Links a drive chain to the wafer carrier in a vacuum load lock, meets the end stops and carries the position magnet. Depths are below the carrier's stainless cross bar, from which it hangs.

- Chain: runs at 23 mm, pulls up to 245 N. Its attachment link has an upright tab with an M4 hole at 11 mm depth; the chain's plates pass 1 mm beyond the tab's plane.
- Stops: two posts with 16 mm heads at 18 to 21 mm depth, 451 mm apart, centred 9.7 mm behind the tab's plane. Travel between them: 415 mm.
- Magnet: 10 mm across, 10 long, facing down. Sensors lie under each end position, tips at 64.5 mm depth, 24.7 mm behind the tab's plane. They respond within 60 mm.
- Lock floor at 53 mm depth.
- One per system, 20 a year.

One small block of 304, 20 × 16 × 29 mm, does all three jobs. It is milled because the tab's face and the two end faces have to be true to each other.

The 20 mm length follows from the stops: 451 - 16 - 415. Hanging 29 mm down, the block covers the stop heads fully and brings the magnet to 39 mm from the sensors' tips (35.5 down, 16.7 across), well within their 60. The magnet sits in a 10.1 mm pocket in the underside, glued in with vacuum epoxy, and 304 hardly disturbs its field.

An M4 thread crosses the full 16 mm width. Open at both ends, it traps no air.

The chain pulls 23 mm below the weld. That bends the block's root with 245 × 23 / (16 × 20² / 6) = 5 MPa, so the size is set by what must fit on it and not by strength. 304 welds to the carrier and can be polished for vacuum.

The model, in build123d:

```python
"""Chain dog. z = 0 is its underside and z points up: the cross bar lies at z = 29, the link's tab at y = 8."""

from build123d import *

ROLLER_Z = 79
SLIDE_H = 28
DOG_W = 16
DOG_DROP = 6
LINK_SCREW_Z = 12
CHAIN_Z = 30
LOW, HIGH = (Align.CENTER, Align.CENTER, Align.MIN), (Align.CENTER, Align.CENTER, Align.MAX)
CUT = Mode.SUBTRACT
UP = (0, 0, 1)
RIGHT = (1, 0, 0)
BACK = (0, 1, 0)


def facing(point, way):
    """A place whose z points the given way; its y points up where it can."""
    level = Vector(UP).cross(Vector(way))
    return Plane(point, x_dir=level if level.length > 0.01 else RIGHT, z_dir=way).location


def block(x0, x1, y0, y1, z0, z1, mode=Mode.ADD, r=0):
    with BuildSketch(Plane.XY.offset(z0)) as outline:
        with Locations(((x0 + x1) / 2, (y0 + y1) / 2)):
            if r:
                RectangleRounded(abs(x1 - x0), abs(y1 - y0), r)
            else:
                Rectangle(abs(x1 - x0), abs(y1 - y0))
    extrude(outline.sketch, amount=z1 - z0, dir=UP, mode=mode)


def slab(width, depth, z0, z1, mode=Mode.ADD, r=0, at=(0, 0)):
    block(at[0] - width / 2, at[0] + width / 2, at[1] - depth / 2, at[1] + depth / 2, z0, z1, mode, r)


def disc(d, z0, z1, at=((0, 0),), mode=Mode.ADD):
    with Locations(*[(x, y, z0) for x, y in at]):
        Cylinder(d / 2, z1 - z0, align=LOW, mode=mode)


def drill(d, z0, z1, at=((0, 0),)):
    disc(d, z0, z1, at, CUT)


def cross_drill(d, depth, *places):
    """Holes that run from each place against its z."""
    with Locations(*places):
        Cylinder(d / 2, depth, align=HIGH, mode=CUT)


with BuildPart() as dog:
    slab(20, DOG_W, 0, ROLLER_Z - SLIDE_H / 2 - 12 - CHAIN_Z + DOG_DROP)
    drill(10.1, 0, 10)
    cross_drill(4, DOG_W, facing((0, DOG_W / 2, DOG_DROP + LINK_SCREW_Z), BACK))

result = dog.part
```
